Spent photoresist collects in the ring-shaped bowl of a spin coater and has to run out by itself. This part is its bottom; the pieces it joins are PP. Datum: the centre of the bowl's underside, x right, y rearward.

- Outer wall: 236 mm outside, 226 mm bore; at its foot the bore widens to 229 mm over 4 mm.
- Central neck: 100 mm outside, open at the top, 85 mm above the datum. Liquid must never come near its rim. A 103 mm collar on it supports the bottom from below.
- Drain pipe: 20 mm outside, 16 mm bore, at (0, -87), fitted from below.
- Exhaust pipe: 20 mm outside, at (-68, 0), passes right through.
- All joints must be tight against resist, acetone, PGMEA and isopropanol.
- The bowl is lifted out and soaked in solvent; no puddle may stay.
- Yearly need: 150.

The drain lies 87 mm off centre, so a surface turned about the bowl's axis couldn't lead everything to it. The top is instead a shallow cone round the drain, rising at 2.5° in every direction. Liquid behind the neck runs round it and on down. That shape is milled, from PP, which welds to the other pieces and stands the solvents.

At the drain the floor is 7.3 mm thick. A 20.1 mm seat takes the pipe for 4 mm from below. The 3.3 mm left above it has a 16 mm hole, equal to the pipe's bore, so the flow meets no step.

The highest point, at the rear wall, is about 16 mm up. The neck's rim at 85 mm stands 69 mm above it.

A ledge 228.9 mm across and 4 mm high fits the widened foot of the wall. It centres the wall and sets its height. The exhaust pipe has a plain 20.1 mm hole.

The part in OpenSCAD (millimetres):

```openscad
// Bowl floor.

$fn = 256;
eps = 0.01;

BOWL_D = 236;
BOWL_WALL = 5;
BOWL_BORE = BOWL_D - 2 * BOWL_WALL;
BOWL_SLOPE = 2.5;  // the floor falls toward the drain
BOWL_LOW = 7;
BOWL_REBATE_D = BOWL_BORE + 3;
BOWL_REBATE = 4;
NECK_D = 100;
PIPE_BORE = 16;  // PP pipe, DIN 8077
PIPE_D = 20;
PIPE_SEAT = PIPE_D + 0.1;

function polar(r, angle, z = 0) = [r * cos(angle), r * sin(angle), z];

DRAIN_AT = polar(87, 270);
EXHAUST_AT = polar(68, 180);

fall = BOWL_BORE * tan(BOWL_SLOPE);

module annulus(d, bore) {
    difference() {
        circle(d = d);
        circle(d = bore);
    }
}

// Hole from the underside up to the given depth
module drill(at, d, depth) {
    translate(at - [0, 0, eps])
        cylinder(d = d, h = depth + eps);
}

// Conical floor, open above the blank
module floor_cut() {
    h = fall + 1;
    translate(DRAIN_AT + [0, 0, BOWL_LOW])
        cylinder(r1 = 1, r2 = 1 + h / tan(BOWL_SLOPE), h = h);
}

difference() {
    union() {
        linear_extrude(BOWL_LOW + fall)
            annulus(BOWL_BORE - 0.1, NECK_D + 0.1);
        linear_extrude(BOWL_REBATE)
            annulus(BOWL_REBATE_D - 0.1, NECK_D + 0.1);
    }
    floor_cut();
    drill(DRAIN_AT, PIPE_BORE, BOWL_LOW + fall);
    drill(DRAIN_AT, PIPE_SEAT, BOWL_REBATE);
    drill(EXHAUST_AT, PIPE_SEAT, BOWL_LOW + fall);
}
```
